Design the toothed bar that steers a light delivery vehicle, 100 a year.

It slides 50 mm each way from its middle position. Take that middle as datum.

- Guides: two bronze bushes with 22.05 mm bore, between 82 and 98 mm on each side. They may close by 0.05 mm when pressed in.
- Pinion: 17 teeth, module 2, 20 degrees, straight; its axis passes 26 mm from the bar's axis. A sprung pad presses from the opposite side.
- Ends: ball joints with M12 studs 14 mm long. Their shoulders seat on the bar's ends and must meet the bush flanges at 98 mm when the travel is used up.

The pinion pushes with up to 2.9 kN. At full lock the tie rod also loads the ball, then 212 mm from the datum, with 560 N sideways. The bar runs greased under boots.

The stops give the length: 98 + 50 = 148 mm each side, 296 mm in all. The bar is of C45 and its finished diameter is 21.96 mm, which leaves at least 0.04 mm of play in a pressed bush. The teeth are cut across it.

The pinion's pitch radius is 17 mm, so the pitch line lies 26 - 17 = 9 mm from the bar's axis. Nineteen gaps at 6.28 mm pitch make 119 mm of teeth, nearly 10 mm beyond the travel at each end. A gap lies in the middle, so the pinion can be set with the wheels straight.

At full lock the toothed part stands in the bush, so that is the section to check. Cut down to 6.5 mm from the axis, it has a modulus of about 715 mm³. The side load gives 560 N x 114 mm = 64 N m, or 90 MPa, which C45 carries easily.

The teeth, though, need a harder surface than plain C45 has. At the pitch line they are 12.6 mm wide, and there the pinion's 2.9 kN presses on the flank with about 1230 MPa; untreated C45 dents at roughly 900 MPa. So the teeth are induction-hardened to 52-56 HRC, which bears 1500 MPa and more. Hardening warps the bar, so it is turned 0.3 mm over size, then straightened and ground to 21.96 mm after hardening. The model below has the finished diameter, and a comment there calls for the treatment.

Each end has an M12 thread 18 mm deep for the 14 mm stud.

The part in OpenSCAD (millimetres):

```openscad
// Rack. Along z, its teeth toward +x, with a gap in the middle.

$fn = 96;

SIDES = [-1, 1];
RACK_D = 22;
RACK_TRAVEL = 50;
RACK_MODULE = 2;
RACK_PITCH_LINE = 9;
RACK_GAPS = 19;
SLEEVE_END = 96;
RACK_STOP_T = 2;
RACK_HALF = SLEEVE_END + RACK_STOP_T + RACK_TRAVEL;
BACKLASH = 0.1;
eps = 0.01;

// A blind tapped hole below z = 0, with the drill's point, and its thread at the major diameter:
// drilled three pitches deeper than its thread.
module tapped(size, thread_pitch, drill, depth) {
    bottom = depth + 3 * thread_pitch;
    rotate_extrude()
        polygon([
            [0, eps],
            [0, -bottom - drill / 2 / tan(70)],
            [drill / 2, -bottom],
            [drill / 2, -depth],
            [size / 2, -depth],
            [size / 2, eps]
        ]);
}

// Turned 0.3 over size; teeth induction-hardened to 52-56 HRC; then straightened and ground to this diameter
RACK_BAR_R = RACK_D / 2 - 0.02;
RACK_CHAMFER = 1;
RACK_THREAD = 18;

module rack_bar() {
    rotate_extrude()
        polygon([
            [0, -RACK_HALF],
            [RACK_BAR_R - RACK_CHAMFER, -RACK_HALF],
            [RACK_BAR_R, -RACK_HALF + RACK_CHAMFER],
            [RACK_BAR_R, RACK_HALF - RACK_CHAMFER],
            [RACK_BAR_R - RACK_CHAMFER, RACK_HALF],
            [0, RACK_HALF]
        ]);
}

pitch = PI * RACK_MODULE;
slope = tan(20);
gap = [
    for (p = [[-1.25 * RACK_MODULE, -1], [RACK_MODULE + 0.5, -1], [RACK_MODULE + 0.5, 1], [-1.25 * RACK_MODULE, 1]])
        [RACK_PITCH_LINE + p[0], p[1] * (pitch / 4 + BACKLASH / 2 + p[0] * slope)]
];

module rack() {
    difference() {
        rack_bar();
        for (i = [0 : RACK_GAPS - 1])
            translate([0, 0, (i - (RACK_GAPS - 1) / 2) * pitch])
                rotate([90, 0, 0])
                    linear_extrude(height = 2 * RACK_D, center = true)
                        polygon(gap);
        for (s = SIDES)
            translate([0, 0, s * RACK_HALF])
                rotate([s > 0 ? 0 : 180, 0, 0])
                    tapped(12, 1.75, 10.3, RACK_THREAD);
    }
}

rack();
```
